Loose balls run between a gripper finger and its rail, and something must close the finger's ends so that they stay in. That is this plate's job.

Requirements, from the middle of the finger's foot line, Y across and Z up:

- The finger's end face is 27 wide and 9 high, with M2 threads at Y ±10.3, Z 2.6.
- The screws are countersunk M2 x 4, JCIS 10-70 No. 0 type 3, with small 90° heads: 3.5 wide and 0.8 high.
- The rail passes through: 12 wide, top at Z 4. It must not be touched.
- The balls are 2.5 mm, centred at Y ±6.2, Z 2.2. They run in rail grooves of about 1.3 mm radius about the same centres.
- Where two fingers meet, these plates touch first, with up to 141 N. Nothing may stand out of their faces.
- Each plate adds to the gripper's length: 2 mm at most.
- Dry indoor air; 12,000 a year.

At 12,000 a year a flat part with a detailed outline suits a progressive die. It is pierced and blanked from 1.2 mm stainless 304, then countersunk, tumbled and passivated.

The opening is 13.6 mm wide and 4.4 mm high, so it clears the rail by 0.8 mm at the sides and 0.4 mm on top. From each side a round tongue, 1.7 mm wide, reaches to Y 5.2. That is 0.8 mm into the rail's groove, where it blocks the balls and still clears the groove by about 0.25 mm.

The outline is 26.6 x 8.7 mm, slightly inside the finger's end, so the plate stands proud of neither the ground sides nor the top.

The 90° countersinks are 3.8 mm wide and put the small M2 heads 0.1 mm under the face, so the plates meet flat. Ordinary M2 countersunk heads, 1.2 mm high, would stand out by 0.3 mm and must not be used here. A 1.5 mm hole lies over the rail opening.

The model, in CadQuery:

```python
"""Stopper plate, drawn flat: X is the brief's Y, Y is its Z, and Z points out of the finger's end, which is at Z 0."""

import cadquery as cq

RELIEF = 0.3
BALL_Z = 26.2
FINGER_H = 9
FINGER_Z = 24
SADDLE_H = 4.4
PLATE_T, PLATE_W, PLATE_H, PLATE_R = 1.2, 26.6, FINGER_H - RELIEF, 1
PLATE_OPENING, TONGUE_Y, TONGUE_W, TONGUE_R = 13.6, 5.2, 1.7, 0.8  # round tongues reach into the rail's grooves and keep the balls in
PLATE_EYE_D, PLATE_EYE = 1.5, (0, (SADDLE_H + PLATE_H) / 2)  # the small hole over the rail
PLATE_HOLE_D = 2.2
PLATE_SINK_D = 3.8
PLATE_SCREWS = [(-10.3, 2.6), (10.3, 2.6)]

low, high = (BALL_Z - FINGER_Z + way * TONGUE_W / 2 for way in (-1, 1))
side, small = PLATE_OPENING / 2, PLATE_T / 2

plate = (
    cq.Workplane("XY")
    .polyline([
        (0, SADDLE_H), (side, SADDLE_H), (side, high), (TONGUE_Y, high), (TONGUE_Y, low), (side, low), (side, 0),
        (PLATE_W / 2, 0), (PLATE_W / 2, PLATE_H), (0, PLATE_H),
    ])
    .mirrorY()
    .extrude(PLATE_T)
)

# (across, radius) of the upright edges
for x, radius in [(PLATE_W / 2, PLATE_R), (TONGUE_Y, TONGUE_R), (side, small)]:
    plate = plate.edges("|Z").filter(lambda e: abs(abs(e.Center().x) - x) < 1e-3).fillet(radius)

result = (
    plate
    .faces(">Z").workplane(origin=(0, 0, PLATE_T))
    .pushPoints([PLATE_EYE]).hole(PLATE_EYE_D)
    .faces(">Z").workplane(origin=(0, 0, PLATE_T))
    .pushPoints(PLATE_SCREWS).cskHole(PLATE_HOLE_D, PLATE_SINK_D, 90)
)
```
